A track drive hangs on an L-shaped bracket, and a pair of these pieces stiffens it, one on each side of the gearbox; 200 are needed a year. The datum is the inner corner of the L. The back plate is 15 mm thick, 220 mm wide and 143 mm high, and is held by screws 84 and 120 mm up. On the side away from the rack, its lower corner is cut out, 28 mm wide and 32 mm high. The shelf reaches 155 mm out. The gearbox is 130 mm wide. The screws stand 95 mm to either side of its middle, with heads 13 mm wide; the cheeks are centred 73 mm to either side. The pinion pushes the shelf toward or away from the back plate with up to 5,500 N, 37.5 mm below the datum and 44 mm to one side of the gearbox's middle, where it meets the rack. The bracket must not flex visibly, or the carriage loses its position.

Without cheeks, the back plate alone bends between shelf and lower screws, and the pinion would move about 0.3 mm. So each cheek ties the shelf to the plate up to its full 143 mm, past both rows of screws.

At the lower screws the moment is 5,500 × 121.5 = 668 N m. The cheek is still about 79 mm deep there. The push acts 44 mm off the middle, so the cheek on that side takes (73 + 44) / 146 = 80% of it. At 10 mm thick, it sees 51 MPa with no help from the plate, far below the 235 MPa at which S235 yields. The foot runs 150 mm along the shelf and ends in a 15 mm toe. The front edge slopes back in two steps to 25 mm at the top, which leaves out steel that carries little.

The band between gearbox and screw heads is 23.5 mm wide, so 10 mm leaves room for the weld and a key: 3 mm toward the gearbox and 10.5 mm toward the heads. Along the shelf the weld must run on the outside, and on the back plate its leg is at most 4 mm beside the cut corner. The piece is a flat laser blank in S235 with no holes, so one shape serves both sides.

The part in build123d (millimetres):

```python
"""Drive cheek. The datum, the inner corner of the L, lies at y = -250, z = 362; the shelf reaches toward -y, the back plate toward +z, and x = 0 is the middle of the cheek's thickness."""

from build123d import *

def machine(*features):
    """Cuts holes, seats and pads from the part that is being built."""
    if features:
        add([tool for feature in features for tool in feature.tools()], mode=Mode.SUBTRACT)


def end(x, way=1):
    """An upright face that looks forward (axes y, z), or back (axes -y, z)."""
    return Plane((x, 0, 0), (0, way, 0), (way, 0, 0))


def both(u):
    return (-u, u)


def outline(corners, plane=Plane.XY):
    """A sketch through corners (u, v) or (u, v, radius)."""
    if sum(a[0] * b[1] - a[1] * b[0] for a, b in zip(corners, [*corners[1:], corners[0]])) < 0:
        corners = corners[::-1]
    with BuildSketch(plane) as drawn:
        Polygon(*[c[:2] for c in corners], align=None)
        for u, v, *radius in corners:
            if radius and radius[0]:
                fillet(drawn.vertices().sort_by_distance((u, v, 0))[0], radius[0])
    return drawn.sketch


def prism(corners, z0, z1, plane=Plane.XY, mode=Mode.ADD):
    extrude(outline(corners, plane.offset(z0)), amount=z1 - z0, dir=plane.z_dir, mode=mode)


PLATE_T = 15
DRIVE_Y = -325
BEAM_W = 440
DRIVE_Z = 362
DRIVE_TOP = 505
CHEEK_T = 10
DRIVE_BACK_Y = -BEAM_W / 2 - 2 * PLATE_T


def plate(corners, z0, z1, plane=Plane.XY, windows=(), cuts=()):
    """A flat piece: an outline, windows through it, and what is drilled or milled."""
    with BuildPart() as flat:
        prism(corners, z0, z1, plane)
        for window in windows:
            prism(window, z0, z1, plane, Mode.SUBTRACT)
        machine(*cuts)
    return flat.part


result = plate([(DRIVE_BACK_Y, DRIVE_Z), (DRIVE_BACK_Y, DRIVE_TOP), (DRIVE_BACK_Y - 25, DRIVE_TOP), (DRIVE_Y - 10, 440), (DRIVE_Y - 75, DRIVE_Z + 15), (DRIVE_Y - 75, DRIVE_Z)], *both(CHEEK_T / 2), end(0))
```
